A robot arm stands on top of a kitchen cart. Four uprights carry its mounting plate above the cart's floor plate.

- Datum: top of the floor plate, z = 0. The mounting plate's underside is at z = 855 mm.
- Upright axes at (±189.5, ±157) mm. Both plates are steel, and the joints are permanent.
- Horizontal rails, 40 mm high and centred at z = 749 mm, end 20 mm from the axis on the inner sides. Flat panels join there too.
- The cabinet's skin lies 21.5 mm outward of the axis on both outer sides.
- Load on each: up to 700 N down or 350 N up. The arm also pushes the top sideways with about 50 N, shared by all four; sway under 0.1 mm.
- Greasy, damp air.
- 200 a year.

Rails and panels want flat faces 20 mm from the axis, and the skin leaves 21.5 mm outside. A 40 × 40 mm square tube answers both and stays 1.5 mm clear of the skin.

I take 304 with a 2 mm wall, which welds to its neighbours and needs no paint. Strength is no issue: 700 N on about 290 mm² is 2.4 MPa. Sway decides. With both ends welded to thick plates, one tube gives 12EI/L³ = 260 N/mm, so 50 N on four moves the top by about 0.05 mm. A 25 mm tube of the same wall would move about 0.2 mm, and would not meet the rails.

The post is sawn square to 855 mm and has no holes, so all four are identical and can't be fitted the wrong way round. The saw cut's length matters most, because the four together set the mounting plate level.

The model, in OpenSCAD:

```openscad
// Post. z = 0 is the middle of its length, 427.5 above the top of the floor plate.

$fn = 96;

SKIRT_Z = 66.5;
DECK_Z = 950;
SKIN = 1.5;
DECK = 2;
TUBE = 40;
FLOOR = 10;
ARM_PLATE = 15;
FLOOR_Z = SKIRT_Z + SKIN;
PLATE_Z = DECK_Z - DECK - ARM_PLATE;

length = PLATE_Z - FLOOR_Z - FLOOR;
wall = 2;

module rounded_square(size, r) {
    offset(r = r)
        square(size - 2 * r, center = true);
}

linear_extrude(height = length, center = true)
    difference() {
        rounded_square(TUBE, 2 * wall);
        rounded_square(TUBE - 2 * wall, wall);
    }
```
